- A shelf for shoes and blankets in a wardrobe cupboard, moved to another height by hand without tools.
- Datum: the front edge of the cupboard's sides; y back. The sides' inner faces are 924 mm apart.
- It rests on four spoon supports at y 62 and y 462, two a side. Each spoon is 9 mm wide and 2 mm thick and stands 14 mm out from the side.
- A solid lip, 20 mm thick and 36 mm deep, is glued to its front edge and fills y 20 to 40.
- The back panel is at y 505.
- Load: 200 N, spread. It must not slide off its supports when something is dragged across it.
- Air from 30% to 65% humidity.
- 400 a year.

Veneered plywood, 18 mm thick, keeps its length between the sides through the year. The shelf is 922 × 460 mm, which leaves 1 mm at each end and 5 mm at the back, so it lifts out freely.

Taken alone, with a modulus of 6 GPa, it sags 5 × 200 × 922³ / (384 × 6,000 × 223,560) = 1.5 mm under the full load. The lip reduces that.

Dragging is dealt with underneath. Four notches, 10 mm wide and 3 mm deep, fit over the spoons with 0.5 mm at each side. The shelf has to rise 3 mm before it can move forward. The notches have round inner ends, as a router cutter leaves them, and run 19 mm in from the shelf's ends, past the spoons' tips. The outline needs only the panel saw.

The part in CadQuery (millimetres):

```python
"""Shelf. Underside up. y = 0 is the panel's front edge, 40 mm behind the front edge of the cupboard's sides.

PIN_Y is measured from behind the 12 mm lipping on the sides' front edges.
"""

import cadquery as cq

WIDTH = 960
PLY = 18
LIPPING = 12
INSIDE = WIDTH - 2 * PLY
SHELF_L = INSIDE - 2
SHELF_D = 460
SHELF_Y = 40
SPOON_L = 14
PIN_Y = (50, 450)
NOTCH_W, NOTCH_DEPTH = 10, 3  # the shelf sits down over its spoons, and can't be dragged off them


def shelf_notches():
    return [(s * SHELF_L / 2, LIPPING + y - SHELF_Y) for s in (-1, 1) for y in PIN_Y]


shelf = (
    cq.Workplane("XY")
    .box(SHELF_L, SHELF_D, PLY, centered=(True, False, False))
    .faces(">Z")
    .workplane(origin=(0, 0, PLY))
    .pushPoints(shelf_notches())
    .slot2D(2 * SPOON_L + NOTCH_W, NOTCH_W)
    .cutBlind(-NOTCH_DEPTH)
)

result = shelf
```
